Seven gas cylinders open at the rear face of a plastic block. One gasket seals them and their supply grooves under a screwed back plate. Coordinates (x, z) in mm from the block's middle and a common base line.

- Cylinder mouths, 13.5 across: (±62, 104), (±11, 118), (±25, 186), (0, 212).
- Grooves, 3.5 wide, all run to x 72.5: at z 104 from x -62, at z 114 from -11, at z 186 from -25, at z 212 from 0. Each is a separate line.
- The gap between the sealing faces is 1.2. It is the depth of a recess in the block, whose walls stand 0.4 outside most of the gasket's outline. Round it the plate bolts down solid on the block.
- Guide pins, 4 across, stand at (-62, 90) and (60, 220.5).
- Plate screws, M4: (±76, 55), (±76, 90), (±76, 152), (±76, 199), (0, 90), (0, 160), (0, 197), (±40, 221), (±24, 123.5), (52, 123.5).
- A window, 110 x 10 at (0, 134), stays open.
- Nitrogen at 2.76 bar. Returning pistons land on the gasket with 8 N.
- 300 a year.

Soft sheet seals a wide pattern with little screw force. Silicone 1.5 mm thick, in a gap of 1.2 mm, is squeezed by 0.3 mm or 20%. It is cut by laser, so the outline can follow the gas ways.

A full sheet would spread the screw force over the whole face. Instead a 3 mm land runs round each mouth and groove, but for one neck of 1.5 mm, and the rest is left out, which also clears the screws and the window. The gasket has no openings over the cylinders: it closes them, and the pistons come to rest on it.

The two lowest grooves are 10 mm apart, so they share one land with 6.5 mm between them. The neck is in this land: the mouth at (62, 104) comes within 1.5 mm of the groove at z 114, which is another line. Silicone of 50 Shore A, squeezed by 20%, presses back with about 2.5 x 0.2 = 0.5 MPa against 0.28 MPa of gas, so the neck should hold if the sheet is of that hardness. It is still the weakest place, and the first blocks should be tried for leakage from one line to the other. A 3 mm web at x 62 joins the lands into a single piece that can be handled. Two ears, 8 mm wide with 4.2 mm holes, slip over the guide pins and hold it in place while the back plate goes on.

Web and ears have no groove or mouth to bulge into, so they stand further than 0.4 mm from the recess's walls. Squeezed silicone keeps its volume, and the web's recess has 4.8 x 1.2 = 5.76 mm². A web of 4 mm would bring 4 x 1.5 = 6.0 mm², and ears of 10 mm would overfill theirs by about 13%, so they would hold the back plate off. The 3 mm web has 3 x 1.5 = 4.5 mm² and fills its recess to 78%, the 8 mm ears fill theirs to about 74%.

The part in CadQuery (millimetres):

```python
"""Receiver gasket."""

import cadquery as cq

SIDES = (-1, 1)
SLIP = 0.1
BLOCK_Y = 56
GASKET_T = 1.5
LAND = 3
GROOVE_W = 3.5
WEB_W, EAR_W = 3, 8  # their recess is 4.8 and 10.8 wide, which leaves the squeezed silicone room
GUIDE_PIN, GUIDE_PINS = (4, 32), [(-62, 90), (60, 220.5)]  # gasket and back plate slide down on these
MOUTH_D = 13.5
LOCATOR, ANODE, PURGE_Z = (62, 104), (25, 186), 212
BAR_PISTON_X = 11
BAR_OFFSET = 16
WINDOW_Z = 134
PROBE_PISTON, PROBE_LINE_Z = (BAR_PISTON_X, WINDOW_Z - BAR_OFFSET), 114  # their groove runs low, and leaves room for screws under the fibres' window
GAS_LINES = [(-LOCATOR[0], LOCATOR[1]), (-BAR_PISTON_X, PROBE_LINE_Z), (-ANODE[0], ANODE[1]), (0, PURGE_Z)]
RISER_X = 72.5
REAR_BORES = [(s * x, z) for x, z in (LOCATOR, PROBE_PISTON, ANODE) for s in SIDES] + [(0, PURGE_Z)]


def pm(half, middle=0):
    return middle - half, middle + half


def plane():
    """The gasket's rear face, drawn in x and z; extrusions run towards the block."""
    return cq.Workplane("XZ", origin=(0, BLOCK_Y + GASKET_T, 0))


def rectangle(u, v):
    return plane().moveTo(sum(u) / 2, sum(v) / 2).rect(u[1] - u[0], v[1] - v[0]).extrude(GASKET_T)


def gas_lands(land):
    """The gasket's outline: a land round each bore and groove, webs that make it one piece, and an ear for each guide pin."""
    (_, low), (_, second), *_, (_, high) = GAS_LINES
    edge = GROOVE_W / 2 + land
    lands = plane().pushPoints(REAR_BORES).circle(MOUTH_D / 2 + land).extrude(GASKET_T)
    for x, z in GAS_LINES:
        lands = lands.union(
            plane().moveTo((x + RISER_X) / 2, z).slot2D(RISER_X - x + 2 * edge, 2 * edge).extrude(GASKET_T)
        )
    lands = (
        lands
        .union(rectangle((-BAR_PISTON_X - MOUTH_D / 2, RISER_X + edge), (low, second)))  # the two lowest grooves share a land
        .union(rectangle(pm(BAR_PISTON_X), (second, PROBE_PISTON[1] + edge)))
        .union(rectangle(pm(WEB_W / 2, LOCATOR[0]), (low, high)))
    )
    for (x, z), root in zip(GUIDE_PINS, (low, high)):
        lands = lands.union(
            plane().moveTo(x, (z + root) / 2).slot2D(abs(z - root) + EAR_W, EAR_W, 90).extrude(GASKET_T)
        )
    return lands


guide_holes = plane().pushPoints(GUIDE_PINS).circle(GUIDE_PIN[0] / 2 + SLIP).extrude(GASKET_T)

result = gas_lands(LAND).cut(guide_holes)
```
